Design the body of a robot's wheel drive. It lines up motor, gears and wheel bearings on one axle and ties them to the chassis.

Measure along the axle from the chassis dowels, outward positive:
- stator, 86 mm across: −38 to −14
- bearing plate, 86 across: −14 to −9
- planetary set, 82 across: −4 to 34, held by four M5 on a 70 mm circle
- two 6205 bearings: 41 to 56 and 71 to 86
- shaft seal, 47 × 7: from 88

The wheel hub surrounds the outer end with a cavity 119 mm across that closes at 97. A motor end shield closes the inner end, with four M5 on a 110 mm circle. The wheel's fender sits on the body's outer face, at 56, with two M4 on a circle of the same size, 45° either side of the top.

The chassis has bosses 8 mm below the axle, 67 mm before and behind it, with M10 threads at ±28 and a 6 mm dowel at 0. The tyre, centred at 90, pushes up with 2 kN. The stator must shed its heat. 100,000 a year.

Every seat lies on one axis, so I make one casting and bore the stator, gear and bearing seats in a single chucking. A356, gravity die cast, conducts the stator's heat and is strong enough for the feet.

The body is 100 mm square with its corners cut off, which leaves over 6 mm of wall round the stator and metal in the corners for the end shield's screws. Outboard it narrows to a nose 68 mm across, 8 mm thick over the outer bearing, which fits the hub's cavity and ends 2 mm short of its end.

Two feet, 16 mm thick, lie level with the axle on the chassis bosses. The wheel pushes the housing up, so the screws carry the load. With 2 kN acting 90 mm from the middle of a 56 mm bolt pitch, the outer pair takes 1 + 2 × 90/56 = 4.2 kN, or 2.1 kN a screw, which is little for M10. Each foot has a reamed 6 mm hole between its screws for the dowel.

CAD program (CadQuery, mm):

```python
"""Drive housing. z runs outward along the axle from the middle of the robot, with the chassis dowels at z = 236; y is up."""

import math
import cadquery as cq

SIDES = (-1, 1)  # left, right
DRAFT = 1.1  # castings
DRIVE_W, DRIVE_CORNER, DRIVE_X = 100, 8, (190, 292)
NOSE_D, NOSE_ROOT, NOSE_END = 68, 294, 331
DRIVE_BOLTS_X, DRIVE_DOWEL_X, DRIVE_BOLT_Y, DRIVE_FOOT_T, DRIVE_FOOT_Y = (208, 264), 236, 67, 16, (52, 80)
STATOR_D = 86
GEARSET_D = 82
GEARSET_X = (232, 270)
GEARSET_BOLT_R = 35
CAP_BOLT_R = 55
WHEEL_BEARINGS_X = (277, 307)
SEAL_X = 324
PLATE_SEAT_X = 227


def tan(degrees):
    return math.tan(math.radians(degrees))


def polar(r, degrees):
    return r * math.cos(math.radians(degrees)), r * math.sin(math.radians(degrees))


def circle_of(r, count, first=0):
    return [polar(r, first + k * 360 / count) for k in range(count)]


def ring(profile, origin=(0, 0, 0)):
    """A round piece from its half section (radius, z)."""
    return cq.Workplane("XZ", origin=origin).polyline(profile).close().revolve(360, (0, 0, 0), (0, 1, 0))


PITCH = {3: 0.5, 4: 0.7, 5: 0.8, 6: 1, 8: 1.25, 10: 1.5, 12: 1.75, 20: 2.5}
CLEAR = {3: 3.4, 4: 4.5, 5: 5.5, 6: 6.6, 8: 9, 10: 11}


def tapped(m, at, depth, way=-1):
    """A blind thread, with its tap drill three pitches deeper."""
    core, deep = (m - PITCH[m]) / 2, depth + 3 * PITCH[m]
    profile = [(0, 0), (m / 2, 0), (m / 2, depth), (core, depth), (core, deep), (0, deep + core * tan(20))]
    return ring([(r, way * z) for r, z in profile], at)


def drive_section():
    w, c = DRIVE_W / 2, DRIVE_W / 2 - DRIVE_CORNER
    return [(w, -c), (w, c), (c, w), (-c, w), (-w, c), (-w, -c), (-c, -w), (c, -w), (w, -c)]


CAP_BOLTS = circle_of(CAP_BOLT_R, 4, 45)
GEARSET_BOLTS = circle_of(GEARSET_BOLT_R, 4, 45)
BEARINGS_END, FENDER_SCREWS = WHEEL_BEARINGS_X[1] + 15, CAP_BOLTS[:2]
HOUSING_BORE = [(STATOR_D / 2 + 0.6, DRIVE_X[0]), (STATOR_D / 2, DRIVE_X[0] + 0.6), (STATOR_D / 2, PLATE_SEAT_X), (GEARSET_D / 2, PLATE_SEAT_X), (GEARSET_D / 2, GEARSET_X[1]),
                (27, GEARSET_X[1]), (26, GEARSET_X[1] + 1), (26, BEARINGS_END), (22, BEARINGS_END), (22, SEAL_X)]  # stator and bearing plate, gear set, two bearings 6205
SEAL_BORE = [(23.5, SEAL_X), (23.5, NOSE_END - 0.6), (24.1, NOSE_END)]  # DIN 3760 seal 35 x 47 x 7


def housing_casting():
    first, last = DRIVE_X
    body = (
        cq.Workplane("XY", origin=(0, 0, first))
        .placeSketch(cq.Sketch().polygon(drive_section()).vertices().fillet(3))
        .extrude(last - first, taper=DRAFT)
    )
    foot_h = DRIVE_BOLTS_X[1] + 14 - first
    grow = foot_h * tan(DRAFT)
    foot = (
        cq.Workplane("XY", origin=(0, 0, first))
        .rect(2 * (DRIVE_FOOT_Y[1] - 1 + grow), 2 * (DRIVE_FOOT_T / 2 + 1 + grow))
        .extrude(foot_h, taper=DRAFT)
    )
    collar_r = (NOSE_D + 5) / 2
    nose = ring([
        (0, last - 1), (collar_r + (NOSE_ROOT - last + 1) * tan(10), last - 1), (collar_r, NOSE_ROOT),
        (NOSE_D / 2, NOSE_ROOT), (NOSE_D / 2, NOSE_END), (0, NOSE_END),
    ])
    return body.union(foot).union(nose)


part = housing_casting()

# machined faces of the feet
for side in SIDES:
    for up in SIDES:
        part = part.cut(
            cq.Workplane("XY", origin=(0, 0, DRIVE_X[0] - 1))
            .center(side * (DRIVE_FOOT_Y[0] + 90) / 2, up * (DRIVE_FOOT_T / 2 + 20) / 2)
            .rect(90 - DRIVE_FOOT_Y[0], 20 - DRIVE_FOOT_T / 2)
            .extrude(DRIVE_X[1] - DRIVE_X[0] + 1)
        )

part = part.cut(ring([(0, DRIVE_X[0]), *HOUSING_BORE, *SEAL_BORE, (0, NOSE_END)]))

# dowel and bolt holes through the feet
for d, heights in [(6, [DRIVE_DOWEL_X]), (CLEAR[10], DRIVE_BOLTS_X)]:
    part = part.cut(
        cq.Workplane("XZ")
        .pushPoints([(side * DRIVE_BOLT_Y, z) for side in SIDES for z in heights])
        .circle(d / 2)
        .extrude(10, both=True)
    )

for x, y in CAP_BOLTS:
    part = part.cut(tapped(5, (x, y, DRIVE_X[0]), 12, 1))
for x, y in GEARSET_BOLTS:
    part = part.cut(tapped(5, (x, y, GEARSET_X[1]), 14, 1))
for x, y in FENDER_SCREWS:
    part = part.cut(tapped(4, (x, y, DRIVE_X[1]), 10))

result = part
```
